Rain must not get past the battery hatch of our drone. This part is the rim under the hatch opening: it hangs from the pod's skin and gives the lid's gasket a seat. We need 150 a year.

x is forward, y from the centre line, z up. The skin's inside, as x / half width / top z / shoulder z: 80/118/396/362, 115/118/396/344, 170/114/395/330, 240/110/390/316, 320/103/380/297, 400/89/360/275, 470/68/331/257. Lid and skin share this surface.

The opening spans x 98 to 472, with half widths of 103 (rear), 94 (x 330) and 52 (front) and corner radii of 24, 600 and 24. Bonding tape 5 mm wide and 1.1 thick joins the part to the skin, with glue at its faces. The gasket is a foam strip, 5 mm wide and 2 thick, to be squeezed by 30%. Packs pass through the middle. At the rear, the top of a 3 mm plywood frame at x 100.5 is bonded to the part's underside.

The gasket sets the depth. A 2 mm strip squeezed by 30% is 1.4 mm high, so the seat lies 1.4 mm below the inside of skin and lid. The same 1.4 mm takes the 1.1 mm tape and leaves 0.15 mm for glue on each face, so one plain surface serves both and no step is needed.

The part is a closed ring, 13 mm wide. Six millimetres lie under the skin, enough for the 5 mm tape, and seven reach into the opening, enough for the 5 mm gasket. More would only narrow the way for the packs.

It must follow a double curve all the way round, which a flat-cut ring wouldn't do without buckling. I form it from 1.5 mm ASA sheet, which thins to about 1.2 mm as it stretches over the form, and rout both edges afterwards. The middle is scrap, but it holds the sheet while the outside is cut.

CAD program (CadQuery, mm):

```python
"""Hatch sill. Bonded to the frame at its rear and taped under the pod's skin; its ledge carries the lid's gasket."""

import math
import cadquery as cq

SKIRT, DRAFT = 10, 4  # every skin is formed this far past its seam, then trimmed
POD_SKIN = 1.2
POD = [
    (-570, 27, 296, 272, 266, 243, 0), (-540, 35, 303, 277, 270, 232, 0), (-480, 49, 314, 284, 276, 212, 0),
    (-400, 68, 329, 297, 285, 191, 0.1), (-320, 91, 345, 316, 298, 179, 0.3), (-243, 118, 361, 343, 316, 173, 0.7),
    (-200, 118, 369, 351, 316, 171, 0.8), (-140, 118, 379, 362, 316, 169, 0.9), (-80, 118, 386, 370, 316, 168, 0.9),
    (-10, 118, 392, 375, 316, 168, 0.9), (40, 118, 395, 372, 316, 168, 0.8), (80, 118, 396, 362, 316, 168, 0.5),
    (115, 118, 396, 344, 316, 168, 0.2), (170, 114, 395, 330, 311, 168, 0.05), (240, 110, 390, 316, 301, 169, 0),
    (320, 103, 380, 297, 285, 174, 0), (400, 89, 360, 275, 266, 185, 0), (470, 68, 331, 257, 250, 200, 0),
    (520, 47, 301, 248, 242, 212, 0), (555, 26, 270, 244, 239, 222, 0), (576, 8, 249, 243, 239, 233, 0),
]
HATCH = [(98, 103, 24), (330, 94, 600), (472, 52, 24)]
SILL_Z = 286
SILL_LAP = 6
SILL_LEDGE = 7
REBATE = 1.4
SILL_DEPTH = REBATE + POD_SKIN
FLOOR_Z = 195


def cos(degrees):
    return math.cos(math.radians(degrees))


def tan(degrees):
    return math.tan(math.radians(degrees))


def steps(a, b, count):
    return [a + (b - a) * i / count for i in range(count + 1)]


def faired(rows, x):
    """The values of a table of rows at x, on a curve that never overshoots them."""
    def slope(i, c):
        p, q = ((rows[j + 1][c] - rows[j][c]) / (rows[j + 1][0] - rows[j][0]) for j in (max(i - 1, 0), min(i, len(rows) - 2)))
        return 2 * p * q / (p + q) if p * q > 0 else 0

    i = min(max(sum(r[0] <= x for r in rows) - 1, 0), len(rows) - 2)
    a, b = rows[i], rows[i + 1]
    h = b[0] - a[0]
    t = (x - a[0]) / h
    return [(1 + 2 * t) * (1 - t) ** 2 * a[c] + t * t * (3 - 2 * t) * b[c] + t * (1 - t) * h * ((1 - t) * slope(i, c) - t * slope(i + 1, c))
            for c in range(1, len(a))]


def grown(net, at, wall):
    """The control points of the section at a station, moved outward by a wall."""
    here, behind, ahead = ([cq.Vector(*p) for p in net(at + d)] for d in (0, -0.5, 0.5))
    legs = [(b - a).normalized() for a, b in zip(here, here[1:])]
    out = []
    for p, a, b, before, after in zip(here, behind, ahead, [legs[0], *legs], [*legs, legs[-1]]):
        way = (before + after).normalized()
        normal = cq.Vector(way.y, -way.x)
        out.append(p + normal * (wall * math.hypot(1, normal.dot(b - a)) / math.sqrt(way.dot(after))))
    return out


def section_of(points):
    """The closed section whose top is the clamped cubic B-spline, with unit knots, on these control points."""
    spans = len(points) - 3
    knots = [points[0]]
    for k in range(1, spans):
        a = 1 / 4 if k == 1 else 1 / 6
        c = 1 / 4 if k == spans - 1 else 1 / 6
        knots.append(points[k] * a + points[k + 1] * (1 - a - c) + points[k + 2] * c)
    knots.append(points[-1])
    tangents = [(points[1] - points[0]) * 3, (points[-1] - points[-2]) * 3]
    curve = cq.Edge.makeSpline(knots, tangents=tangents, parameters=[float(k) for k in range(spans + 1)], scale=False)
    return cq.Wire.assembleEdges([curve, cq.Edge.makeLine(points[-1], points[0])])


def crown(x):
    """The pod's top from the centre line to the flank, as (y, z)."""
    half, top, shoulder, _, _, blend = faired(POD, x)
    return [(half * f, shoulder + (top - shoulder) * ((1 - blend) * (1 - f ** 2.5) ** 0.5 + blend * cos(90 * f) ** 1.5))
            for f in (0.08, 0.25, 0.44, 0.62, 0.78, 0.9, 0.965)] + [(half, shoulder)]


def deck_net(x):
    half, shoulder = crown(x)[-1]
    side = crown(x) + [(half + d * tan(DRAFT), shoulder - d) for d in (SKIRT, shoulder - FLOOR_Z)]
    return side[::-1] + [(-y, z) for y, z in side]


POD_STATIONS = [*steps(-568, 480, 44), 502, 522, 539, 553, 565, 576]


def deck_form(rows, wall=0.0):
    """The shape that the deck's skin is formed over, moved outward by a wall."""
    stations = [x for x in POD_STATIONS if rows[0][0] - 40 < x < rows[-1][0] + 40]
    return cq.Solid.makeLoft([section_of([cq.Vector(x, p.x, p.y) for p in grown(deck_net, x, wall)]) for x in stations])


def deck_outline(rows, inset=0.0):
    """A prism on the lid's outline, from the sill's foot up past the skin."""
    ends = {0: inset, len(rows) - 1: -inset}
    side = [(x + ends.get(i, 0), half - inset, r - inset) for i, (x, half, r) in enumerate(rows)]
    points = [(x, -y) for x, y, _ in side] + [(x, y) for x, y, _ in side[::-1]]
    plan = cq.Workplane("XY", origin=(0, 0, SILL_Z)).polyline(points).close().extrude(200)
    for x, _, r in side:
        plan = plan.edges("|Z").filter(lambda e: abs(e.Center().x - x) < 0.01).fillet(r)
    return plan


outer = REBATE
inner = SILL_DEPTH

result = (
    deck_outline(HATCH, -SILL_LAP)
    .cut(deck_outline(HATCH, SILL_LEDGE))
    .intersect(cq.Workplane(obj=deck_form(HATCH, -outer)))
    .cut(cq.Workplane(obj=deck_form(HATCH, -inner)))
)
```
